Between a greeter robot's shoulders lies a plate that carries the neck. It rests on two level lips, 80 to 106 mm either side of the neck axis and 80 mm deep, with M4 threads at ±92, ±25 mm. On top stand a bearing housing (four M4 on a 47 mm circle, two 4 mm dowels at ±23.5 mm fore and aft) and a size 17 stepper, whose axis must stay 50 mm to one side. A gear 82 mm across turns below, on a nose 28.5 mm wide that passes up through the plate. A screw head on the gear, 31 mm from the axis, must meet a stop under the plate, so that no hand can wind up the eyes' cables. The torso's shells are screwed to upright faces 51 mm before and behind the axis, 45 mm either side of it, 23 mm below the plate's top in front and 17 mm behind. Two collar posts stand 38.5 mm before and behind the axis. Two cables, of 3 and 4 mm, pass up. A push on the head brings 7 N m. Yearly need: 150.

Everything here hangs on positions, so one laser-cut blank in 4 mm S235 carries them all. The plate is 212 × 80 mm. In its middle, 120 mm wide, the front and back edges fold down to give the shells' upright faces, with M4 threads in the flaps. The flaps' inner faces lie 47 mm from the axis and clear the gear's 41 mm radius by 6. The collar posts' threads end only 2.5 mm short of the bends, where folding would pull them out of round, so these two are left out of the blank, and are drilled 3.3 mm and tapped after folding, in the jig that the dowel holes need anyway.

The gears need their 50 mm centre distance. The motor's hole is therefore reamed to 22.03 mm for its 22 mm pilot, and the dowel holes are drilled to 4.1 mm in the same jig.

A 34 mm hole passes the gear's nose, two of 10 mm take cables with grommets, and a thread 31 mm from the axis takes a stop screw for the neck.

Half of the 7 N m at the weakest section outside the bearing housing, 48 mm of steel beside the motor's hole, gives 3,500/128 = 27 MPa, without counting the flaps.

The part in CadQuery (millimetres):

```python
"""Neck plate. Heights are from the floor, with the plate's top at 1199; the neck axis is x = y = 0, and the robot faces -y."""

import cadquery as cq

FRONT, BACK = -1, 1
LEG_X = 45
LEG_Z = {FRONT: (1078, 1176), BACK: (1066, 1182)}
LEG_END = 51
COLLAR_POSTS = [(0, -38.5), (0, 38.5)]  # not in the flat blank: drilled and tapped after folding
FRAME_T = 4
YOKE_X = 76
YOKE_W = 80
YOKE_LIP_X = 106
FLAP_W = 120
NECK_Z, NECK_SCREWS = 1195, (2 * YOKE_X + 32, 50)
NEMA_HOLES = 31
NEMA_PILOT = 22
NECK_BEARING = (25, 37)
DOWEL_SLIP = 4.1
NECK_PCD = 47
MODULE = 1
GEAR_TEETH = 80
PINION_TEETH = 20
NECK_STOP_R = 31
NECK_MOTOR_X = MODULE * (GEAR_TEETH + PINION_TEETH) / 2
NECK_LEADS, NECK_LEAD_HOLE = [(50, 33), (-50, -33)], 10
CLEAR = {3: 3.4, 4: 4.5, 5: 5.5, 6: 6.6, 8: 8.5}  # clearance holes, those for M3 to M6 to ISO 273

PILOT_HOLE = NEMA_PILOT + 0.03


def flaps(z, low):
    """A plate at height z whose front and back edges are folded down, for the torso's screws."""
    base = cq.Workplane("XY", origin=(0, 0, low))
    outside = (
        base.box(FLAP_W, 2 * LEG_END, z + FRAME_T - low, centered=(True, True, False))
        .edges("|X and >Z")
        .fillet(2 * FRAME_T)
    )
    inside = (
        base.box(FLAP_W, 2 * (LEG_END - FRAME_T), z - low, centered=(True, True, False))
        .edges("|X and >Z")
        .fillet(FRAME_T)
    )
    return outside.cut(inside)


def leg_threads(side):
    """The upper row of threads in one flap."""
    z = LEG_Z[side][1]
    return (
        cq.Workplane("XZ", origin=(0, side * LEG_END, 0))
        .pushPoints([(LEG_X, z), (-LEG_X, z)])
        .circle(4 / 2)
        .extrude(side * FRAME_T)
    )


yoke = (
    cq.Workplane("XY", origin=(0, 0, NECK_Z))
    .box(2 * YOKE_LIP_X, YOKE_W, FRAME_T, centered=(True, True, False))
    .edges("|Z")
    .fillet(6)
)

holes = (
    cq.Workplane("XY", origin=(0, 0, NECK_Z))
    .circle((NECK_BEARING[1] - 3) / 2)
    .pushPoints([(-NECK_STOP_R, 0), *COLLAR_POSTS])
    .circle(4 / 2)
    .rarray(*NECK_SCREWS, 2, 2)
    .circle(CLEAR[4] / 2)
    .polarArray(NECK_PCD / 2, 45, 360, 4)
    .circle(CLEAR[4] / 2)
    .pushPoints(NECK_LEADS)
    .circle(NECK_LEAD_HOLE / 2)
    .pushPoints([(0, NECK_PCD / 2), (0, -NECK_PCD / 2)])
    .circle(DOWEL_SLIP / 2)
    .pushPoints([(NECK_MOTOR_X, 0)])
    .circle(PILOT_HOLE / 2)
    .pushPoints([(NECK_MOTOR_X + x * NEMA_HOLES / 2, y * NEMA_HOLES / 2) for x in (1, -1) for y in (1, -1)])
    .circle(CLEAR[3] / 2)
    .extrude(FRAME_T)
)

result = (
    flaps(NECK_Z, LEG_Z[FRONT][1] - 8)
    .union(yoke)
    .cut(holes)
    .cut(leg_threads(FRONT))
    .cut(leg_threads(BACK))
)
```
